Guide for a sliding handle leg, at the top of its tube; 300,000 a year. Datum: the centre of the tube's top end, z up, x along the tube's wide side.

- Tube: 17 x 11 mm outside, 15 x 9 inside, with a 5.3 mm hole in each narrow wall at z = -21. The bush locks there, by hand and without tools, with the leg already in place.
- Leg: a black-painted steel tube, 8 mm in diameter, sliding 229 mm. Stowed, it starts to bend away at z = 2, on a radius of 16.
- A plug on the leg's end comes up and must be stopped at z = -24, with 84 N behind it when somebody lifts the full basket.

The leg is also pulled sideways, along y, with 25 N at z = 247. Its end is held at z = -53, so the bush takes about 135 N. Expect grit and wet.

The side load is highest at the very top, so that is where I put the material: a closed flange, 20 x 14 x 2.5 mm, which also rests on the tube's end. Acetal slides on painted steel without grease and is springy enough for a snap. The paint is the weak spot: grit caught in the bore can scratch it through, and the bare steel then rusts in the wet. So a painted leg must first be run in the bush with wet grit; if the paint wears through, the leg must be chrome-plated instead.

Below the flange there is no room for a full ring. An 8.4 mm bore in a body 8.7 deep would leave 0.15 mm at front and rear. So the body is two jaws with a 5 mm gap between them, which hold the leg from both sides.

From z = -10 the jaws go on as prongs that thin from 2.4 to 1.3 mm. They stand 1 to 2 mm clear of the leg, so they can bend inward by the 0.85 mm that the buttons need, even with the leg in place. Their tips end at z = -24 and are the plug's stop. The mould parts through the buttons, and a slide forms the bore.

The part in FreeCAD (millimetres):

```python
"""Bush. Guides a leg at the top of its tube; its prongs taper to clear the leg as they snap in, and their tips stop the end plug."""

from math import radians, tan
import FreeCAD as App
import Part
from FreeCAD import Vector

FINE_DRAFT = 0.6
BOW_D = 8
FLANGE_W, FLANGE_D, FLANGE_H, FLANGE_EDGE = 20, 14, 2.5, 0.8
TUBE_W = 17
TUBE_D = 11
TUBE_WALL = 1
SNUG = 0.15
SLIDING = 0.2
LEAD_IN = 0.5
PRONG = 2.4
PRONG_TIP = 1.3
BUTTON_D = 4.8
BUTTON_H = 1
BUTTON_RAMP = 20
BUSH_BODY, BUSH_L, BUSH_BUTTON, JAW_GAP = 10, 24, 21, 5  # bush and plug hold a leg between two jaws
BORE_W, BORE_D = TUBE_W - 2 * TUBE_WALL, TUBE_D - 2 * TUBE_WALL
SIDES = (-1, 1)


def slope(angle):
    return tan(radians(angle))


def drafted(points, depth):
    """An x-z outline carried to depth on both sides of y = 0, narrowing with sharp corners."""
    outline = Part.makePolygon([Vector(x, 0, z) for x, z in points + points[:1]])
    end = outline.makeOffset2D(-depth * slope(FINE_DRAFT), join=2).Wires[0]
    front, back = [
        Part.makeLoft([outline, end.translated(Vector(0, s * depth, 0))], True, True)
        for s in SIDES
    ]
    return front.fuse(back)


def button():
    """A snap button, rooted in a prong's face at z = 0 and ramped toward +y."""
    profile = [(0, BUTTON_H), (BUTTON_D, BUTTON_H - BUTTON_D * slope(BUTTON_RAMP)), (BUTTON_D, BUTTON_H)]
    outline = Part.makePolygon([Vector(-BUTTON_D, y, z) for y, z in profile + profile[:1]])
    ramp = Part.Face(outline).extrude(Vector(2 * BUTTON_D, 0, 0))
    return Part.makeCylinder(BUTTON_D / 2, BUTTON_H + PRONG / 2, Vector(0, 0, -PRONG / 2)).cut(ramp)


w, d, r = BORE_W / 2 - SNUG, BORE_D / 2 - SNUG, BOW_D / 2 + SLIDING

flange = drafted(
    [(-FLANGE_W / 2, 0), (FLANGE_W / 2, 0), (FLANGE_W / 2, FLANGE_H), (-FLANGE_W / 2, FLANGE_H)],
    FLANGE_D / 2,
)
flange = flange.makeFillet(FLANGE_EDGE, [e for e in flange.Edges if e.CenterOfMass.z > 1])

prong = drafted(
    [
        (JAW_GAP / 2, 1),
        (JAW_GAP / 2, -BUSH_BODY),
        (w - PRONG, -BUSH_BODY),
        (w - PRONG_TIP, -BUSH_L),
        (w - LEAD_IN, -BUSH_L),
        (w, PRONG_TIP - BUSH_L),
        (w, 1),
    ],
    d,
)
part = flange.fuse(prong).fuse(prong.mirror(Vector(0, 0, 0), Vector(1, 0, 0)))

for s in SIDES:
    snap = button()
    snap.Placement = App.Placement(
        Vector(s * w, 0, -BUSH_BUTTON),
        App.Rotation(Vector(0, -s, 0), Vector(0, 0, -1), Vector(s, 0, 0), "ZXY"),
    )
    part = part.fuse(snap)

bore = Part.makeCone(r, r + BUSH_L * slope(FINE_DRAFT), BUSH_L, Vector(0, 0, -BUSH_BODY))
result = part.cut(bore)
Part.show(result)
```
